Under a 540 g training quadcopter hangs a flat lithium pack, which must change without tools and never take a landing blow. Design its holder; 300 a year. Datum: the floor under the craft's centre, x rearward, z up, in mm.
- Body: flat underside at z 42, M3 threads at (±14, 0), with a groove for the strap across x 0.
- Landing struts cross under the body from x ±19.5 outward. Their undersides are at z 39.5 out to y ±17, then slope to z 35.5 at y ±31. They can back this part.
- Pack: 80 x 35 x 17, 103 g, with a 1.2 pad above it. It slides in from the front, and its rear end stops at x 44.
- Strap: 16 x 1.5, right round the pack.
- The legs need 18 of free travel above the floor. In harder landings this part touches first.

Height decides everything here. Below the body's underside come a 2.5 mm roof, the 1.2 mm pad and the 17 mm pack, which ends at z 21.3. A 2.5 mm floor with its underside at 18.0 leaves the pack 0.8 mm of air and the legs exactly their 18 mm.

In a hard landing the floor meets the ground and the 2.5 mm side walls carry the blow upward. Their shoulders sit 0.25 mm below the struts, which then back them. The walls stand 39 mm apart: 35 for the pack, 3 for the strap, 1 to spare.

That is too narrow for the strap's ends to overlap beside the pack, so they close under it. Two layers, 3 mm thick, reach down to z 18.3 there. A 2 mm floor would end at 18.5, 0.2 mm above them, so the strap would meet the ground first and press on the pack. The 2.5 mm floor ends 0.3 mm below the strap and lands before it.

An arch in each wall lets fingers reach the strap, which lies over the roof and drops through two slots. A stop at x 44, standing 5 mm above the floor, sets the pack's place. Holes of 7.5 mm in the floor pass the two roof screws.

PA12, powder printed roof down, makes roof, walls and floor in one piece without a mould.

The part in CadQuery (millimetres):

```python
"""Battery cage. The pack slides in from the front, up to the stop. On a hard landing the floor meets the ground, and the walls pass the blow round the pack."""

import cadquery as cq

DECK = 57  # deck and motor seats above the floor
ARM_DEPTH = 15
M3_CLEAR = 3.4
CAGE_SCREW_X = 14
PRINT_PLAY = 0.5
LEAD_IN = 0.4
BELLY = DECK - ARM_DEPTH
BOW_FLAT = 21
BOW_T = (6.5, 5, 3.2)  # a landing strut's thickness at y 31, halfway down its leg and at its foot, for an even stress: the legs take 2.1 J, a drop of 0.4 m at 540 g, before the cage lands
ROOF_T, ROOF_FLAT = 2.5, 17  # struts and cage are thin over the pack
SADDLE = 10  # a strut's top runs on flat this far beyond BOW_FLAT, under the craft's arms, which take the landing
STRUT_TOP = (19.5, 30.5)
SUNK_D = 6.8  # countersink for ISO 10642 M3
CAGE_IN, CAGE_WALL, CAGE_TOP_L, CAGE_FOOT_L = 39, 2.5, 54, 68
CAGE_LOW, ARCH_TOP, ARCH_R = 18, 29, 40  # the floor lands before the strap, whose two layers reach down to 18.3
FLOOR_T, FLOOR_W, FLOOR_BAR, STOP_H = 2.5, 16, 7, 7.5  # guard under the pack, and the stop at its rear end
ACCESS_D = 7.5  # the cage's screws pass through the floor
CAGE_HOLE_D, CAGE_HOLES = 6, ((11.5, 33), (20, 33), (20, 25))
PACK_REAR = 44
STRAP_W = 16
STRAP_SLOT = 3
CAGE_XY = [(CAGE_SCREW_X, 0), (-CAGE_SCREW_X, 0)]

roof_half, outside = STRUT_TOP[0] - PRINT_PLAY, CAGE_IN + 2 * CAGE_WALL
bow_slope = (BOW_T[0] - ROOF_T) / (BOW_FLAT + SADDLE - ROOF_FLAT)
shoulder = BELLY - ROOF_T - bow_slope * (outside / 2 - ROOF_FLAT) - PRINT_PLAY / 2  # close under the struts, which back the walls

# side walls: arched, pierced, and notched for the struts
half = [(CAGE_FOOT_L / 2, CAGE_LOW), (CAGE_FOOT_L / 2, CAGE_LOW + FLOOR_T), (CAGE_TOP_L / 2, shoulder), (roof_half, shoulder), (roof_half, BELLY)]
arch = cq.Workplane("XZ").moveTo(0, ARCH_TOP - ARCH_R).circle(ARCH_R).extrude(outside, both=True)
holes = (
    cq.Workplane("XZ")
    .pushPoints([(s * x, z) for x, z in CAGE_HOLES for s in (1, -1)])
    .circle(CAGE_HOLE_D / 2)
    .extrude(outside, both=True)
)
inside = cq.Workplane("XY", origin=(0, 0, -ROOF_T)).box(2 * CAGE_FOOT_L, CAGE_IN, BELLY, centered=(True, True, False))
cage = (
    cq.Workplane("XZ")
    .polyline(half + [(-x, z) for x, z in reversed(half)])
    .close()
    .extrude(outside / 2, both=True)
    .edges("|Y")
    .edges(cq.selectors.BoxSelector((-CAGE_FOOT_L, -outside, shoulder - 0.01), (CAGE_FOOT_L, outside, shoulder + 0.01)))
    .fillet(1.5)
    .cut(arch)
    .cut(holes)
    .cut(inside)
)

# floor: a bar between the walls' feet at each end, and a plate under the pack that leaves the strap free
floor = (
    cq.Workplane("XY", origin=(0, 0, CAGE_LOW))
    .rarray(CAGE_FOOT_L - FLOOR_BAR, 1, 2, 1)
    .rect(FLOOR_BAR, outside)
    .extrude(FLOOR_T)
    .moveTo((PACK_REAR + FLOOR_T - CAGE_FOOT_L / 2) / 2, 0)
    .rect(PACK_REAR + FLOOR_T + CAGE_FOOT_L / 2, FLOOR_W)
    .extrude(FLOOR_T)
    .moveTo(0, 0)
    .rect(STRAP_W + 2, outside)
    .cutBlind(FLOOR_T)
    .edges("|Z")
    .edges(cq.selectors.BoxSelector((-CAGE_FOOT_L, -FLOOR_W, 0), (PACK_REAR, FLOOR_W, BELLY)))
    .fillet(3)
    .pushPoints(CAGE_XY)
    .circle(ACCESS_D / 2)
    .cutBlind(FLOOR_T)
)
cage = cage.union(floor).edges("|Y and <X and <Z").chamfer(2 * LEAD_IN)
stop = cq.Workplane("XY", origin=(PACK_REAR, 0, CAGE_LOW)).box(FLOOR_T, FLOOR_W, STOP_H, centered=(False, True, False))
cage = cage.union(stop)

# the strap lies on the roof and drops through two slots
slots = (
    cq.Workplane("XY", origin=(0, 0, BELLY - ROOF_T))
    .rarray(1, CAGE_IN - STRAP_SLOT, 1, 2)
    .rect(STRAP_W + 1, STRAP_SLOT)
    .extrude(ROOF_T)
)
under_roof = cq.Workplane(cq.Plane((0, 0, BELLY - ROOF_T), (1, 0, 0), (0, 0, -1)))
cage = (
    cage.cut(slots)
    .copyWorkplane(under_roof)
    .pushPoints(CAGE_XY)
    .cskHole(M3_CLEAR, SUNK_D, 90, depth=ROOF_T)
)

result = cage
```
